The electronics bay of a spraying drone takes its wiring through a window in a flat wall. This part closes the window around the leads, against rain, dust and spray drift (IP65).

Datum: the window's centre, x across and y up, in mm.
- Window 54 x 45, corner radius 5. The part lies on the wall's inner face.
- Eight power leads, 6 in diameter, at (±12, 6.6), (±20, 12.7), (±21, -6.6) and (±13, -12.7).
- Four signal leads, 4 in diameter, at (±5, 17.8) and (±5, -17.8).
- Room on the wall: nuts at (±37, 0), 9.3 across corners; the bay's floor at y = -27.5 and its rim at y = 30.
- Leads are drawn through during assembly and may shift a little in flight. They must not chafe.
- 5,000 a year.

Twelve leads have to pass one wall and each has to be sealed. Separate grommets would need a rim each, and the leads stand only about 10 mm apart. One sheet of EPDM does it: it stretches as a lead is drawn in and closes round it afterwards.

Every hole is 0.5 mm smaller than its lead, so 5.5 and 3.5 mm. The sheet is 3 mm thick, which gives each lead a band to sit in. The narrowest web between two holes is about 4.6 mm.

The outline is 61 x 52 mm with 6 mm corners. That leaves a 3.5 mm border round the window for adhesive, and still clears the nuts by almost 2 mm and the floor by 1.5 mm. The part is flat with straight-through holes, so a steel-rule die cuts it in one stroke and no mould is needed.

CAD program (build123d, mm):

```python
"""Harness seal."""

from build123d import *

BOTH = (-1, 1)
NOSE_WINDOW = (54, 45)
SEAL_T = 3
SEAL_GRIP = 0.5
ARM_LEADS = {"plus": (6, 6.6, {1: 12, -1: 21}), "minus": (6, 12.7, {1: 20, -1: 13}), "CAN": (4, 17.8, {1: 5, -1: 5})}


def rect(w, h, r=0.0, at=(0, 0), turn=0):
    with BuildSketch() as s, Locations(at):
        RectangleRounded(w, h, r, rotation=turn) if r else Rectangle(w, h, rotation=turn)
    return s.sketch


def discs(d, *places):
    with BuildSketch() as s, Locations(*(places or [(0, 0)])):
        Circle(d / 2)
    return s.sketch


def flat_piece(sketch, thickness, *windows):
    with BuildPart() as p:
        extrude(sketch, thickness, dir=(0, 0, 1))
        for window in windows:
            extrude(window, thickness, dir=(0, 0, 1), mode=Mode.SUBTRACT)
    return p.part


def cable_seal(sketch, *cables):
    """A rubber wall that grips (diameter, place) cables, and stretches over their plugs"""
    return flat_piece(sketch, SEAL_T, *[discs(d - SEAL_GRIP, place) for d, place in cables])


result = cable_seal(rect(NOSE_WINDOW[0] + 7, NOSE_WINDOW[1] + 7, 6), *[(d, (s * x, end * high)) for d, high, ways in ARM_LEADS.values() for end, x in ways.items() for s in BOTH])
```
